- Sits behind the contact insert of a motor's power socket. It backs the four pins when a plug is pushed on, and keys the insert to the metal hood.
- Datum: a shoulder in the hood, between a 33 mm throat and a 40.4 mm bore. The carrier goes in from the front, through the hood's M40 × 1 thread, whose core is 38.9 mm. A 4 mm round notch lies at the bottom of the throat, 16.5 mm from the axis.
- Insert: its back lies 2 mm in front of the datum, with a slot at the bottom 3.8 wide and 2.5 deep, cut through its wall, which lies 15.6 to 17.4 mm from the axis. Inside it, two crossed 1.8 mm barriers run between the pins. A gate mark may stand out at its centre.
- Pins: four on a 13 mm circle at 0°, 90°, 180° and 270°. Collars 5 × 1.5 mm, front faces at 7.5 mm; 4 mm solder tails reach 2.5 mm behind the datum.
- 600 V DC link; 10 mm of creepage between pins. About 110 °C.
- 3,000 a year.

A plug's push goes from collar to carrier to hood. So the carrier is a 2 mm disc of 38.5 mm that rests on the shoulder, with a sleeve round each pin. The sleeves rise to 5.9 mm and stop 0.1 mm short of the collars, so nothing jams when the socket is screwed shut.

The sleeves also run 3.5 mm behind the disc, 1 mm past the solder cups. From pin to pin the surface path there is 1.0 + 3.5 + 2.8 + 3.5 + 1.0 = 11.8 mm, over the 10 asked. At 6.4 mm outside they clear the insert's barriers.

A round peg at the back fits the hood's notch, and a tab in front fits the insert's slot. A pocket 4 mm wide and 0.8 deep takes the gate mark.

Glass-filled V0 PBT is moulded with every hole along the pull, and the sleeves are slightly tapered for release.

The model, in build123d:

```python
"""Pin carrier. Backs the pins' collars, and keys the insert to the hood; z = 0 bears on the hood"""

from build123d import *

HOOD_THROAT_D = 33
INSERT_SKIRT = 5.5
INSERT_PLAY = 0.2
NOTCH_D = 4
CARRIER_D = 38.5
CARRIER_T = 2
SLEEVE_D = 6.4
GATE_POCKET_D = 4
GATE_POCKET_DEPTH = 0.8
PIN_R = 6.5
PIN_COLLAR_L = 1.5
PIN_TAIL_D = 4
PIN_TAIL_L = 8.5
DOWN = (Align.CENTER, Align.CENTER, Align.MAX)
UP = (Align.CENTER, Align.CENTER, Align.MIN)


def drilled(d, depth):
    Cylinder(d / 2, depth, align=DOWN, mode=Mode.SUBTRACT)


PEG = (0, -HOOD_THROAT_D / 2)
PIN_BACK = -PIN_COLLAR_L - PIN_TAIL_L

front, back = CARRIER_T + INSERT_SKIRT - PIN_COLLAR_L - INSERT_PLAY / 2, CARRIER_T + INSERT_SKIRT + PIN_BACK - 1
with BuildPart() as carrier:
    Cylinder(CARRIER_D / 2, CARRIER_T, align=UP)
    with PolarLocations(PIN_R, 4):
        Cone(SLEEVE_D / 2, SLEEVE_D / 2 - 0.15, front, align=UP)
        Cone(SLEEVE_D / 2 - 0.1, SLEEVE_D / 2, -back, align=DOWN)
    with Locations((0, 0, front)), PolarLocations(PIN_R, 4):
        drilled(PIN_TAIL_D + INSERT_PLAY, front - back)
    with Locations(PEG):
        Cylinder(NOTCH_D / 2 - INSERT_PLAY, 2, align=DOWN)
    with Locations((0, 0, CARRIER_T)):
        drilled(GATE_POCKET_D, GATE_POCKET_DEPTH)
    with Locations((0, PEG[1] + 0.5, CARRIER_T)):
        Box(NOTCH_D - 2 * INSERT_PLAY, 2, 2, align=UP)

result = carrier.part
```
